Metal motor cans and a pouch battery sit directly over the tracks of a robot's circuit board, and something has to keep them from shorting or chafing. With the datum on the board under the middle of the axle, x along the axle and y to the rear, two motors 12 mm wide lie along x out to ±34.8 mm. The battery stands on edge, 36.5 x 5.3 mm, centred at y = 10.5. A cover encloses them in two pockets: x = ±35, y = ±6.2 for the motors, and x = ±18.9, y = 7.1 to 13.9 for the battery. The wall between the pockets leaves a passage 38 mm wide and 0.4 mm high. The cover's roof is 10.2 mm above the board and the motors are 10 mm high, with no other packing. Quantity is 2,000 a year, for indoor use.

The roof height leaves 0.2 mm under the motors, so the part is a film of that thickness. PET insulates and resists chafing by the metal cans. It is self-adhesive, which keeps it in place while the motors are laid on it.

One piece covers both areas, but for a narrow edge of each motor: a strip of 69.2 x 11.4 mm under the motors, with a tongue 36.8 mm wide that runs back to y = 13.4 under the battery. The tongue goes through the passage with 0.2 mm to spare in height, so there is no gap in the insulation at the wall.

The outline stays at least 0.4 mm inside the pockets all round, the two inner corners included. With a strip of the motors' full 12 mm and a tongue of 37.2 mm ending at y = 13.6, the radius at those corners comes within 0.1 mm of the cover's wall. That is too little for a film laid by hand: 0.3 mm out of place, it can lie under the cover and hold it off the board. The board's designer is asked to print the film's outline on the board, to show where to lay it. The motors overhang the film by 0.2 mm at their outer ends and 0.3 mm at their sides. The battery has 0.15 mm of film to spare at each end and 0.25 mm behind, so it too overhangs a film laid 0.3 mm out of place. The board must therefore have no bare pad or via within 1 mm of the motors' or the battery's edges, only tracks under solder mask. Corners have a 0.8 mm radius, which suits a steel-rule die and gives them less tendency to lift.

The part in FreeCAD (millimetres):

```python
"""Liner."""

import FreeCAD as App
import Part
from FreeCAD import Vector

MOTOR_W = 12
MOTOR_X = 34.8  # face of the gearbox
LINER_T, LINER_PLAY, LINER_R = 0.2, 0.3, 0.8  # insulating film on the board, under the motors and the cell
TONGUE_PLAY = 0.5  # inside the cell's pocket; laid 0.3 out of place, the film still clears the cover
MOTOR_PLAY = 0.1  # on each side of the gearbox; the roof bears on it
CELL_POCKET = (37.8, 6.8)  # at its mouth; 37 x 6 at the top of the cell
CELL_Y = 10.5


def liner_corners():
    """A strip under both motors, with a tongue under the cell."""
    x, y = MOTOR_X + MOTOR_PLAY - LINER_PLAY, MOTOR_W / 2 - LINER_PLAY
    tongue_x, tongue_y = CELL_POCKET[0] / 2 - TONGUE_PLAY, CELL_Y + CELL_POCKET[1] / 2 - TONGUE_PLAY
    half = [(x, -y), (x, y), (tongue_x, y), (tongue_x, tongue_y)]
    return half + [(-x, y) for x, y in reversed(half)]


corners = [Vector(x, y, 0) for x, y in liner_corners()]
outline = Part.Face(Part.makePolygon(corners + corners[:1]))
liner = outline.extrude(Vector(0, 0, LINER_T))
upright = [e for e in liner.Edges if abs(e.CenterOfMass.z - LINER_T / 2) < 1e-4]
liner = liner.makeFillet(LINER_R, upright)

result = liner
Part.show(result)
```
